Water end of a three-plunger pump, 200 bar. Datum: crankcase face and middle bore axis; mm, with x up and z forwards.

- Bores 36 apart. Each holds 33 diameter guides to z 15, then a 26 diameter seal set to z 24.5. The 18 diameter plunger's screw reaches z 44.25.
- The crankcase has M8 threads at x ±14, sideways ±18 and ±54.
- Per bore, one inlet and one outlet valve: cartridges 20 × 20, each under an M24 × 1.5 cap with a 13 shank and an O-ring of 25.5 outside diameter. They must come out with the head in place.
- A valve block bolts to one end: G3/8 outlet, and G1/2 inlet 62 below it and 19 nearer the crankcase. The other end needs the same two ports as spares.
- Seepage between the seals returns to the inlet.
- Mains water and detergent mist. 6,000 a year.

Pressure, water and many drillings point to brass: CW617N, hot-forged, machined and nickel-plated.

Pressure acts on each 26 mm seal bore with 20 MPa × 531 mm² = 10.6 kN. At most two bores pump at once, so eight M8 screws share 21.2 kN, about 2.7 kN each on average.

The guide bores are 15.05 mm deep, so the head seats on the crankcase and not on the guides. Only 3 mm separates them, but they see inlet pressure. The 20 mm chambers end at 45 mm, which clears the plunger screw by 0.75 mm.

Outlet valves drop in from the top and inlet valves from the front. One 10 mm drilling from each top pocket crosses the chamber and reaches the inlet pocket, so no extra passage has to be plugged. Two straight galleries, 10 mm for outlet and 12 mm for inlet, run end to end and are tapped at both ends. A slanting 3 mm hole from each guide bore takes the seepage back.

The part in CadQuery (millimetres):

```python
"""Pump head. The crankcase face, z 0 in the brief, is at z = 100 here."""

from math import radians, tan
import cadquery as cq

LEAD_IN = 0.8
BORE_PITCH = 36
BORES = (-BORE_PITCH, 0, BORE_PITCH)
HEAD_AT, HEAD_FRONT, HEAD_END, HEAD_TOP = 100, 150, 72, 50
HEAD_SCREWS = [(x, BORE_PITCH * y) for x in (-14, 14) for y in (-1.5, -0.5, 0.5, 1.5)]
GUIDE_D, REAR_GUIDE_L, FRONT_GUIDE_L, PACKING_D, CHAMBER_D, CHAMBER_DEPTH = 33, 10, 5, 26, 20, 45
GUIDE_NOSE, BACKUP_T, PACKING_L, HEADER_T = 1, 1.5, 5, 2  # these four fill the packing's bore
GUIDES_DEPTH = REAR_GUIDE_L + FRONT_GUIDE_L + 0.05  # the head seats on the crankcase, not on the guides
PACKING_DEPTH = GUIDES_DEPTH + GUIDE_NOSE + BACKUP_T + PACKING_L + HEADER_T
VALVE_AT, INLET_FACE, OUTLET_GALLERY, INLET_GALLERY = 133, 156, (29, 133), (-33, 114)
VALVE_D = 20
VALVE_H = 20
CAP_THREAD = 24
CAP_L = 13
CAP_SEAL_D = 25
CAP_LEAD_IN = (0.5, 30)  # width and angle of the chamfer that takes the cap's O-ring in
G38 = (16.662, 1.337)
G12 = (20.955, 1.814)


def turned(*points):
    """A solid about Z through (radius, z) points."""
    return cq.Workplane("XZ").polyline(points).close().revolve(360, (0, 0, 0), (0, 1, 0))


def tap_drill(d, pitch):
    return (d - pitch) // 0.25 * 0.25


def tapped(d, depth, pitch):
    """A thread from z = 0 downwards, drilled three pitches deeper."""
    r, floor = tap_drill(d, pitch) / 2, depth + 3 * pitch
    return turned((0, 1), (d / 2, 1), (d / 2, -depth), (r, -depth), (r, -floor), (0, -floor - 0.6 * r))


GALLERIES = ((OUTLET_GALLERY, 10, G38), (INLET_GALLERY, 12, G12))
PORT_DEPTH, PASSAGE_DEPTH, CAP_TAP_DEPTH, CAP_SEAL_DEPTH, RELIEF_DEPTH = 13, 76, 14, 2.8, 27.2
WEEP_FROM = cq.Vector(-GUIDE_D / 2, 0, HEAD_AT + REAR_GUIDE_L + 1.5)
WEEP_WAY, WEEP_D, WEEP_DEPTH = cq.Vector(-1, 0, 0.5).normalized(), 3, 16


def head_forging():
    top, end, low = HEAD_TOP + 1, HEAD_END + 2.5, INLET_GALLERY[0] - 17.5
    body = (
        cq.Sketch()
        .polygon([(low, -end), (23, -end), (23, end), (low, end), (low, -end)])
        .vertices("<X").fillet(5)
        .reset()
        .vertices(">X").fillet(6)
        .reset()
    )
    parting = cq.Workplane("XY", origin=(0, 0, VALVE_AT))
    rear = parting.placeSketch(body).extrude(HEAD_AT - 1 - VALVE_AT, combine=False, taper=3)
    front = parting.placeSketch(body).extrude(HEAD_FRONT + 1 - VALVE_AT, combine=False, taper=3)
    head = rear.union(front).faces("<Z or >Z").edges().fillet(2.5)

    outlets = (
        cq.Workplane("YZ", origin=(15, 0, VALVE_AT))
        .pushPoints([(y, 0) for y in BORES])
        .circle(16.5)
        .extrude(top - 15)
    )
    gallery = cq.Workplane("XZ", origin=(OUTLET_GALLERY[0], 0, VALVE_AT)).circle(13.5).extrude(end, both=True)
    head = head.union(outlets).union(gallery)

    inlet = (
        turned((0, VALVE_AT), (16.8, VALVE_AT), (15.5, INLET_FACE + 1), (0, INLET_FACE + 1))
        .faces(">Z").edges().fillet(1.5)
    )
    for y in BORES:
        head = head.union(inlet.translate((INLET_GALLERY[0], y, 0)))
    return head


def plunger_bore():
    """The bore for the guides, the packing and the plunger, from z = 0 upwards."""
    guide, packing, chamber = GUIDE_D / 2, PACKING_D / 2, CHAMBER_D / 2
    return turned(
        (0, 0),
        (guide + LEAD_IN, 0),
        (guide, LEAD_IN),
        (guide, GUIDES_DEPTH),
        (packing + LEAD_IN, GUIDES_DEPTH),
        (packing, GUIDES_DEPTH + LEAD_IN),
        (packing, PACKING_DEPTH),
        (chamber, PACKING_DEPTH),
        (chamber, CHAMBER_DEPTH),
        (0, CHAMBER_DEPTH),
    )


def valve_pocket(passage_depth, passage_d=10):
    """The pocket for a valve and its cap, with the passage below, from z = 0 downwards."""
    width, angle = CAP_LEAD_IN
    seal, thread, valve, passage = CAP_SEAL_D / 2, CAP_THREAD / 2, VALVE_D / 2, passage_d / 2
    relief = (CAP_THREAD - 1.5) / 2  # takes the seat's O-ring past the cross holes
    return turned(
        (0, 0),
        (seal + width, 0),
        (seal, -width / tan(radians(angle))),
        (seal, -CAP_SEAL_DEPTH),
        (thread, -CAP_SEAL_DEPTH),
        (thread, -CAP_TAP_DEPTH),
        (relief, -CAP_TAP_DEPTH),
        (relief, -RELIEF_DEPTH),
        (valve, -RELIEF_DEPTH - 0.6 * (relief - valve)),
        (valve, -CAP_L - VALVE_H),
        (passage, -CAP_L - VALVE_H),
        (passage, -passage_depth),
        (0, -passage_depth - 0.3 * passage_d),
    )


# all the faces that seal are milled
milled = cq.Workplane("XY", origin=(HEAD_TOP - 200, 0, HEAD_AT)).box(
    200, 2 * HEAD_END, INLET_FACE - HEAD_AT, centered=(False, True, False)
)
head = head_forging().intersect(milled)

bore = plunger_bore()
weep = cq.Workplane(
    obj=cq.Solid.makeCylinder(WEEP_D / 2, WEEP_DEPTH + 2, WEEP_FROM - WEEP_WAY * 2, WEEP_WAY)
)
outlet = valve_pocket(PASSAGE_DEPTH).rotate((0, 0, 0), (0, 1, 0), 90)
inlet = valve_pocket(INLET_FACE - INLET_GALLERY[1])
for y in BORES:
    head = (
        head.cut(bore.translate((0, y, HEAD_AT)))
        .cut(weep.translate((0, y, 0)))
        .cut(outlet.translate((HEAD_TOP, y, VALVE_AT)))
        .cut(inlet.translate((INLET_GALLERY[0], y, INLET_FACE)))
    )

for (x, z), d, (thread, pitch) in GALLERIES:
    head = head.cut(cq.Workplane("XZ", origin=(x, 0, z)).circle(d / 2).extrude(HEAD_END + 1, both=True))
    port = tapped(thread, PORT_DEPTH, pitch)
    for s in (-1, 1):
        head = head.cut(port.rotate((0, 0, 0), (1, 0, 0), -90 * s).translate((x, s * HEAD_END, z)))

head = (
    head.copyWorkplane(cq.Workplane("XY", origin=(0, 0, INLET_FACE)))
    .pushPoints(HEAD_SCREWS)
    .cboreHole(9, 14, INLET_FACE - HEAD_FRONT)
)

result = head
```
